- A gear motor hangs under a plate by two feet. This part fills the gap between one foot and the plate, and more of them are added to tighten the drive chains.
- Foot: 225 mm long. Two M16 bolts, 170 mm apart, the first 30 mm from one end; both 20 mm from the foot's outer edge.
- The bolts are only slackened for a change, never taken out.
- Chains: 54 links of 25.4 mm round two sprockets. One percent of wear calls for about 7 mm more centre distance.
- Load: the chains pull the motor up against the plate with 9.5 kN, shared by two feet, on a line 110 mm beyond one end of the feet; add the bolts' clamping.
- Indoors, some chain oil.
- 40 a year, plus spares.

The bolts stay in, so the holes become slots, open at one long edge. They are 18 mm wide for M16 and end round the bolt's centre. The plate is 225 × 50 mm: it covers the foot's full length, reaches its outer edge and runs 30 mm inward past the bolts. That leaves 21 mm of unbroken steel behind each slot to hold the piece together. The slots open at the foot's outer edge, so the shim can't be pushed in from outside: the unbroken steel would meet the bolts. It goes in endways, from the end away from the chains, between the two feet's rows of bolts, which are 250 mm apart, and is then moved about 30 mm outward onto its bolts.

A thickness of 3 mm makes a useful step. Two more over each foot take up most of one percent of chain wear. Pressure from the chains stays below 4 MPa even at the end nearest to them, so S235 sheet is enough.

It is laser cut, tumbled so that no burr holds the foot off, and blackened. The corners are rounded to 3 mm.

CAD program (FreeCAD, mm):

```python
"""Motor shim.

x runs along the foot, whose end lies at x = 130. The bolts stand at y = 0, and the foot's outer edge lies at y = 20.
"""

import FreeCAD as App
import Part
from FreeCAD import Vector

DRIVE_FOOT_X = (130, 355)
SHIM_T = 3  # more shims over the feet tighten the drive chains
DRIVE_BOLTS_X = (160, 330)


def block(x, y, z):
    return Part.makeBox(x[1] - x[0], y[1] - y[0], z[1] - z[0], Vector(x[0], y[0], z[0]))


def slot(x, y, length, width, depth):
    r = width / 2
    low = y - length / 2 + r
    high = y + length / 2 - r
    a = Vector(x - r, low, 0)
    b = Vector(x + r, low, 0)
    c = Vector(x + r, high, 0)
    d = Vector(x - r, high, 0)
    wire = Part.Wire([
        Part.Arc(a, Vector(x, low - r, 0), b).toShape(),
        Part.LineSegment(b, c).toShape(),
        Part.Arc(c, Vector(x, high + r, 0), d).toShape(),
        Part.LineSegment(d, a).toShape(),
    ])
    return Part.Face(wire).extrude(Vector(0, 0, depth))


shim = block(DRIVE_FOOT_X, (-30, 20), (0, SHIM_T))
shim = shim.makeFillet(3, [e for e in shim.Edges if e.BoundBox.ZLength > SHIM_T / 2])
for x in DRIVE_BOLTS_X:
    shim = shim.cut(slot(x, 15, 48, 18, SHIM_T))

result = shim
Part.show(result)
```
